- Shaft of a chipper drum that turns at 2,100 rpm. Places are measured from the drum's middle.
- Two steel discs, 12 thick, are welded to it at ±190.
- Bearings: bore 40, inner rings from 204 to 253 on each side, locked by set screws.
- One end carries a two-belt pulley: bore 35, hub from 290 to 348, key 10 x 8 x 50. The belts pull at 312.
- The finished drum is lowered into its housing through slots 46 wide, before the bearings go on.
- Load: 85 N m of torque and about 2.5 kN of belt pull; shocks from branches.
- Dust and resin. One for each machine, 150 a year.

Welding two discs to a shaft bends it, so the fits can't be finished first. The shaft is turned from 42 mm bar of S355, which welds well, with 0.4 mm left on the journals and the pulley's seat. These are ground on the welded drum.

Between the bearings the bar keeps its full 42, which passes the 46 mm slots. The journals are 40 and start 203 from the middle, just inside the rings. The plain end stops 3 mm beyond its bearing. At the other end a step down to 35 gives the pulley a shoulder at 290.

The belts act about 89 mm outside the bearing's balls, which run 19 mm from the ring's inner end: 2.5 kN × 89 mm = 223 N m, or 35 MPa on 40 mm. The keyway is 10 wide, 5 deep and 50 long. At 85 N m the key's flank sees about 40 MPa.

CAD program (CadQuery, mm):

```python
"""Drum shaft. z = 0 is the pulley's shoulder, 290 from the drum's middle; +z runs outward through the pulley."""

import cadquery as cq

SHAFT_D = 40
BODY_HALF = 200
PULLEY_X = -290
PULLEY_W = 44
PULLEY_SEAT = 35


def half_section(*corners):
    """The sketch of a round piece, from (diameter, z) corners; a third number chamfers that corner."""
    points = [(c[0] / 2, c[1]) for c in corners]
    shape = cq.Sketch().polygon(points + points[:1])
    for c in corners:
        if len(c) > 2:
            corner = cq.selectors.NearestToPointSelector((c[0] / 2, c[1], 0))
            shape = shape.reset().vertices(corner).chamfer(c[2])
    return shape.reset()


def keyway(d, width, depth, z0, z1):
    """A DIN 6885 A keyway, open toward +x, in a shaft along z."""
    return (
        cq.Workplane("YZ")
        .workplane(offset=d / 2 - depth)
        .center(0, (z0 + z1) / 2)
        .slot2D(z1 - z0, width, 90)
        .extrude(depth + 1)
    )


SHAFT_L, SHAFT_BAR, KEY_Z = 546, 42, (4, 54)
JOURNALS = ((-SHAFT_L, PULLEY_X - BODY_HALF - 3), (PULLEY_X + BODY_HALF + 3, 0))
over = 0

(end, rear), (front, _), d, seat = *JOURNALS, SHAFT_D + over, PULLEY_SEAT - 0.02 + over
section = half_section(
    (0, end), (d, end, 1 + over / 2), (d, rear), (SHAFT_BAR, rear), (SHAFT_BAR, front), (d, front), (d, 0, 0.5 + over / 2),
    (seat, 0), (seat, PULLEY_W + 14, 1 + over / 2), (0, PULLEY_W + 14),
)

result = (
    cq.Workplane("XZ")
    .placeSketch(section)
    .revolve(360, (0, 0, 0), (0, 1, 0))
    .cut(keyway(PULLEY_SEAT, 10, 5, *KEY_Z))
)
```
